The top of a robot's sheet shell ties eight sloping 5052 panels together and takes the carrying handles. From the machine's centre, x forwards, the panels' upper edges have corners at (-316, ±153), (±106, ±325) and (260, ±199). Four handles, each loaded with 400 N, stand on M8 screws from below at (-197, ±224), (-63, ±312), (-31, ±311) and (127, ±283). Four frame posts with M6 threads stand at (±80, ±252), but the shell's front face sets its place, up to 3 mm fore or aft. An electrics tray, from x = -284 to 100 and 266 mm wide with its rear corners cut by 24 x 22 mm, must pass in from above. A lid takes M4 screws at (-303, 0), (-275, ±156), (-184, ±193), (-16, ±219) and (142, ±245); an M4 earth screw is needed too. Outdoors; 30 a year.

All the interfaces lie in one plane, so a laser-cut 5052 plate does the job, and it welds to the panels. Its edge stands 2 mm outside theirs, as a ledge for the weld.

At 4 mm thick it takes M4 threads directly, so the lid and the earth screw need no nuts. The handles' feet stand 15 to 22 mm inside the plate's edge, where the panels stiffen it. From a handle's middle to the nearest post the load has a lever of up to 55 mm: 400 N × 55 mm = 22 N m, or about 82 MPa in a strip 100 mm wide. Eight 9 mm holes take their screws.

The opening runs from x = -286 to 215, and its rear corners are cut off like the tray's. It is 236 mm wide at the rear and 390 mm at the front, so the tray goes straight in while the shell seats no more than 2 mm forward. At the full 3 mm the plate's rear edge comes to x = -283, 1 mm over the tray, which is then lowered a few millimetres further ahead and slid back under the plate. For the posts there are slots, 7 mm wide and 13 long, so the screws follow the shell to where its front face seats.

The model, in build123d:

```python
"""Deck."""

import math
from build123d import *

ARM_X = 80  # the frame's posts, fore and aft of the centre
OUTLINE = [(-436, 210), (-436, -210), (-149, -445), (149, -445), (380, -256), (380, 256), (149, 445), (-149, 445)]
REAR, REAR_RIGHT, RIGHT, FRONT_RIGHT, FRONT, FRONT_LEFT, LEFT, REAR_LEFT = range(8)
DECK_IN = 118
DECK_Z, DECK_T = 318, 4
DECK_TOP = DECK_Z + DECK_T
DECK_OPENING = [(-286, -118), (-250, -150), (215, -195), (215, 195), (-250, 150), (-286, 118)]
LID_OUTLINE = [(-278, 118), (-278, -118), (-236, -159), (172, -224), (246, -160), (246, 160), (172, 224), (-236, 159)]
LID_FLARE = 14
LID_FOOT = 19
LID_SCREWS = {REAR: (0,), REAR_RIGHT: (0,), RIGHT: (-150, 20, 180), LEFT: (-180, -20, 150), REAR_LEFT: (0,)}  # along each foot
HANDLE_SPAN = 160
HANDLES = [(-130, 268, 33), (48, 297, -10)]  # middle and angle of the left ones
SHELL_SHIFT = 3  # the shell may seat so far fore or aft; the slots for the posts' screws allow for it
POST_Y = 252
POSTS = [(sx * ARM_X, sy * POST_Y) for sx in (-1, 1) for sy in (-1, 1)]
SHELL_EARTH = (-200, 166)
CLEAR = {2: 2.4, 3: 3.4, 4: 4.5, 5: 5.5, 6: 6.6, 8: 9, 12: 13.5}  # clearance holes
Z = Vector(0, 0, 1)
UP = (Align.CENTER, Align.CENTER, Align.MIN)
CUT = Mode.SUBTRACT


def facing(at, way):
    """A place whose z points along way."""
    return Plane(Vector(at), z_dir=way).location


def bearing_of(point, centre):
    return math.degrees(math.atan2(point[1] - centre[1], point[0] - centre[0]))


def boss(points, d, length, way=Z, mode=Mode.ADD):
    with Locations(*(facing(p, way) for p in points)):
        Cylinder(d / 2, length, align=UP, mode=mode)


def holes(points, d, depth, way=Z):
    boss(points, d, depth, way, CUT)


def rounded(points, radius=0):
    """A polygon with rounded corners; a third number is that corner's own radius."""
    with BuildSketch() as sketch:
        turning = sum(a[0] * b[1] - a[1] * b[0] for a, b in zip(points, points[1:] + points[:1]))
        Polygon(*(p[:2] for p in points[::1 if turning > 0 else -1]), align=None)
        for p in points:
            if r := p[2] if len(p) > 2 else radius:
                fillet(sketch.vertices().sort_by_distance((*p[:2], 0))[0], r)
    return sketch.sketch


def slot(start, end, width):
    """A sketch of a slot between two centres."""
    with BuildSketch() as sketch:
        with Locations(Vector(start) / 2 + Vector(end) / 2):
            SlotCenterToCenter(math.dist(start, end), width, rotation=bearing_of(end, start))
    return sketch.sketch


def facet(outline, k):
    """Side k of an outline: its place (x along it, y inwards), its length, and the mitres at its ends."""
    points = [Vector(outline[(k + i) % len(outline)]) for i in (-1, 0, 1, 2)]
    before, way, after = (b - a for a, b in zip(points, points[1:]))
    mitres = [math.tan(math.radians(way.get_angle(other) / 2)) for other in (before, after)]
    return Plane((points[1] + points[2]) / 2, x_dir=way, z_dir=Z).location, way.length, mitres


def inset(outline, d):
    corners = [facet(outline, k) for k in range(len(outline))]
    return [tuple((place * Pos(-length / 2 + d * mitres[0], d, 0)).position)[:2] for place, length, mitres in corners]


LID_SCREW_IN = -LID_FLARE - LID_FOOT + 8
LID_HOLES = [tuple((facet(LID_OUTLINE, k)[0] * Pos(x, LID_SCREW_IN, 0)).position)[:2] for k, row in LID_SCREWS.items() for x in row]
HANDLE_PLACES = [Location((x, s * y, DECK_TOP), (0, 0, s * turn)) for s in (-1, 1) for x, y, turn in HANDLES]
HANDLE_FEET = [tuple((place * Pos(s * HANDLE_SPAN / 2, 0, 0)).position)[:2] for place in HANDLE_PLACES for s in (-1, 1)]

with BuildPart() as part:
    extrude(rounded(inset(OUTLINE, DECK_IN), 3), DECK_T)
    extrude(rounded(DECK_OPENING, 20), DECK_T, mode=CUT)
    holes(HANDLE_FEET, CLEAR[8], DECK_T)
    for x, y in POSTS:
        extrude(slot((x - SHELL_SHIFT, y), (x + SHELL_SHIFT, y), 7), DECK_T, mode=CUT)
    holes(LID_HOLES + [SHELL_EARTH], 4, DECK_T)  # M4

result = part.part
```
